A servo's flat lead leaves through an opening in the end of its case. Leads get tugged and bent by buyers and in parcels, and need protection there. Datum: the lead's centre line at the case's outer face.

- Lead: three wires side by side, each 1.2 mm across, threaded through before soldering.
- Opening: 5.4 mm wide, 3.0 high, centred on the lead, in a wall 1.1 mm thick.
- The case parts along a seam 0.5 mm below the lead's centre. Screws close it, so the part can be laid in and clamped.
- Inside, a circuit board begins 2.65 mm from the outer face.
- Pull on the lead: 20 N.
- Dust, grease, -20 to +60 °C.
- Quantity: 20,000 a year.

The part must flex with the lead, fill the opening and stand grease, so it is pressed in NBR round a blade that forms the passage.

A neck the width of the opening is caught in the wall. It is 3.4 mm high for a 3.0 mm gap, so closing the case squeezes it by 0.4 mm onto the lead and shuts out dust. The passage is a 3.6 x 1.2 mm slot, the lead's own outline.

Behind the wall a flange, 6.8 x 4.4 x 1.0 mm, overlaps the opening by 0.7 mm on all four sides and keeps the boot from being pulled out. It ends 0.55 mm short of the board.

The squeeze alone doesn't hold the wires at 20 N. Taking 0.4 mm off 2.2 mm of rubber, or 18%, presses with about 1 N/mm² on 2 x 3.6 x 1.1 = 7.9 mm² of lead, and at a friction of 0.5 that grips with some 4 N. So the lead is glued into the passage over its whole 7.7 mm, with a flexible glue that suits NBR and the wires' insulation, put on as the lead is threaded; the rubber outside the wall is free to stretch, so only the 2.1 mm in the wall and flange is counted on, and 20 N on about 18 mm² asks 1.1 N/mm² of it. The wires are soldered with about 1 mm of slack between the boot and their joints, as the rubber gives; over the 2.85 mm between them that takes a steep bow off the board, a good 1 mm high. The flange then takes the whole pull: 20 N along the opening's 16.8 mm of edge shears its 1.0 mm with 1.2 N/mm², and rubber this soft may fold into the opening. The flange's hold in the wall and the grip on the wires themselves at 20 N are to be tested.

Outside, the boot tapers over 5.6 mm from 6.8 x 4.4 to 5.2 x 2.8 mm. The rubber round the wires thins from 1.6 to 0.8 mm, so a bend spreads along the lead instead of folding it at the case's edge.

The part in build123d (millimetres):

```python
"""Lead boot. Its origin lies on the lead, in the case's end face."""

from build123d import *

WALL = 1.1
WIRE_D = 1.2
NOTCH_W, NOTCH_H, BOOT_SQUEEZE = 5.4, 3.0, 0.4  # the case screws squeeze the boot onto the lead
BOOT_W, BOOT_H, BOOT_L, BOOT_TIP_W, BOOT_TIP_H, BOOT_FLANGE_T = 6.8, 4.4, 5.6, 5.2, 2.8, 1.0


def boot_passage(more=0.0):
    """The passage for the flat lead, which is glued in over its whole length: the squeeze alone holds only some 4 N."""
    with BuildPart() as passage:
        with BuildSketch(Plane.YZ.offset(-WALL - BOOT_FLANGE_T - more)):
            SlotOverall(3 * WIRE_D, WIRE_D)
        extrude(amount=WALL + BOOT_FLANGE_T + BOOT_L + 2 * more)
    return passage.part


with BuildPart() as boot:
    with BuildSketch(Plane.YZ):
        RectangleRounded(BOOT_W, BOOT_H, 1.3)
    with BuildSketch(Plane.YZ.offset(BOOT_L)):
        RectangleRounded(BOOT_TIP_W, BOOT_TIP_H, 1.3)
    loft()
    # neck and inner flange
    with BuildSketch(Plane.YZ):
        Rectangle(NOTCH_W, NOTCH_H + BOOT_SQUEEZE)
    extrude(amount=-WALL)
    with BuildSketch(Plane.YZ.offset(-WALL)):
        RectangleRounded(BOOT_W, BOOT_H, 1.3)
    extrude(amount=-BOOT_FLANGE_T)
    add(boot_passage(), mode=Mode.SUBTRACT)

result = boot.part
```
